Inside a vehicle's sealed tube, an equipment tray is fixed at its rear only. One part at the front must centre the tray, hold the battery's front end and carry a compass.

Measure from the tube's axis and the battery's front face.
- Tube bore 86 mm.
- Tray 76 mm wide, 2 mm thick, underside 9 mm below the axis, ending 4 mm ahead. Two 3.2 mm holes, 66.8 mm apart, 8 mm behind the datum.
- Battery 57 × 20 mm, 440 g, its top 10.7 mm below the axis.
- Compass board 14 × 14 mm, level, at least 40 mm above the battery's top.
- Screw heads at tray height stand 7 mm ahead; an end piece with a 70 mm bore begins 21 mm ahead.
- Cables pass forward through the middle.
- 120 pieces yearly.

Three jobs at one place suggest one piece, and printed PA12 makes it without tools. Nylon is also non-magnetic, as a compass mount must be.

Under the tray, a 17 mm long block has a pocket that holds the battery with 0.5 mm of play at its sides and end. Two thread-forming screws from above fix it.

A full hoop, 42.7 mm in outside radius, centres the tray with 0.3 mm clearance in the tube. It is 3 mm thick, so its 39.7 mm inner radius passes the tray's corners at 39.1 mm and leaves the middle open for cables. It ends 6 mm ahead of the battery, 1 mm short of the screw heads.

From the hoop's top a shelf, 18 mm wide and 2.5 mm thick, reaches 18 mm ahead, 3 mm short of the end piece. The compass is glued beneath it, 37.5 mm above the axis. That is 48 mm above the battery, about as far from its currents as the tube allows.

CAD program (build123d, mm):

```python
"""Front cradle. Its hoop centres the sled in the tube, and carries the compass far from the battery.

The piece's x = 0 lies 3 ahead of the battery's front face, and x runs aft. PACK_X, HOOP_X and SHELF[0] count forward instead, with that face at 400.
"""

from build123d import *

SIDES = (-1, 1)
PILOT = {2.2: 1.75, 2.9: 2.3}  # for thread-forming screws
TRAY_Z = -9
PACK_X = 200
PACK = (200, 57, 20)
PACK_PLAY = 0.5
PAD = (150, 30, 2)
PAD_SQUEEZE = 0.15
PACK_TOP = TRAY_Z - PAD[2] * (1 - PAD_SQUEEZE)
CRADLE_R, CRADLE_WALL, CRADLE_L, CRADLE_SCREW = 42.7, 3, 17, (11, 33.4)
HOOP_X = (401.5, 406)
HOOP_W = 3
SHELF = (418, 18, 2.5)
SHELF_Z = 37.5
X = Vector(1, 0, 0)


def place(at, axis, across=None):
    return Location(Plane(Vector(at), x_dir=across, z_dir=axis))


def profile(*points):
    """Half section of a turned piece from (r, z) or (r, z, chamfer)."""
    with BuildSketch(Plane.XZ) as section:
        Polygon(*[p[:2] for p in points], align=None)
        for p in points:
            if len(p) > 2:
                chamfer(section.vertices().sort_by_distance((p[0], p[1], 0))[0], p[2])
    return section.sketch


def rod(d, a, b):
    return Solid.make_cylinder(d / 2, (Vector(b) - Vector(a)).length, Plane(Vector(a), z_dir=Vector(b) - Vector(a)))


def block(xs, ys, zs):
    (x0, x1), (y0, y1), (z0, z1) = sorted(xs), sorted(ys), sorted(zs)
    return Solid.make_box(x1 - x0, y1 - y0, z1 - z0, Plane((x0, y0, z0)))


def revolved(*points):
    with BuildPart() as body:
        revolve(profile(*points), Axis.Z)
    return body.part


def cut(tool, *places):
    add([at * tool for at in places] if places else tool, mode=Mode.SUBTRACT)


def cradle():
    """Takes one end of the battery; x runs from its end wall over the pack."""
    with BuildPart() as body:
        add(rod(2 * CRADLE_R, (0, 0, 0), (CRADLE_L, 0, 0)) & block((0, CRADLE_L), (-50, 50), (-50, TRAY_Z)))
        chamfer(body.edges().filter_by(GeomType.CIRCLE), 0.6)
        with BuildSketch(Plane.YZ.offset(CRADLE_WALL - PACK_PLAY)):
            with Locations((0, PACK_TOP - PACK[2])):
                RectangleRounded(PACK[1] + 2 * PACK_PLAY, 2 * PACK[2], 5, align=(Align.CENTER, Align.MIN))
        extrude(amount=CRADLE_L, mode=Mode.SUBTRACT)
        cut(rod(60, (CRADLE_WALL, 0, 0), (CRADLE_L, 0, 0)).moved(Pos(0, 0, -8)) & block((0, CRADLE_L), (-16, 16), (-50, PACK_TOP - PACK[2] - 3)))
        cut([rod(PILOT[2.9], (CRADLE_SCREW[0], s * CRADLE_SCREW[1], TRAY_Z), (CRADLE_SCREW[0], s * CRADLE_SCREW[1], TRAY_Z - 9)) for s in SIDES])
    return body.part


x0, x1, reach = [PACK_X + PACK[0] + CRADLE_WALL - x for x in (*HOOP_X, SHELF[0])]
with BuildPart() as body:
    add(cradle())
    add(place((0, 0, 0), X) * revolved((CRADLE_R - HOOP_W, x0), (CRADLE_R, x0, 0.6), (CRADLE_R, x1, 0.6), (CRADLE_R - HOOP_W, x1)))
    add(block((x0, reach), (-SHELF[1] / 2, SHELF[1] / 2), (SHELF_Z, SHELF_Z + SHELF[2])))

result = body.part
```
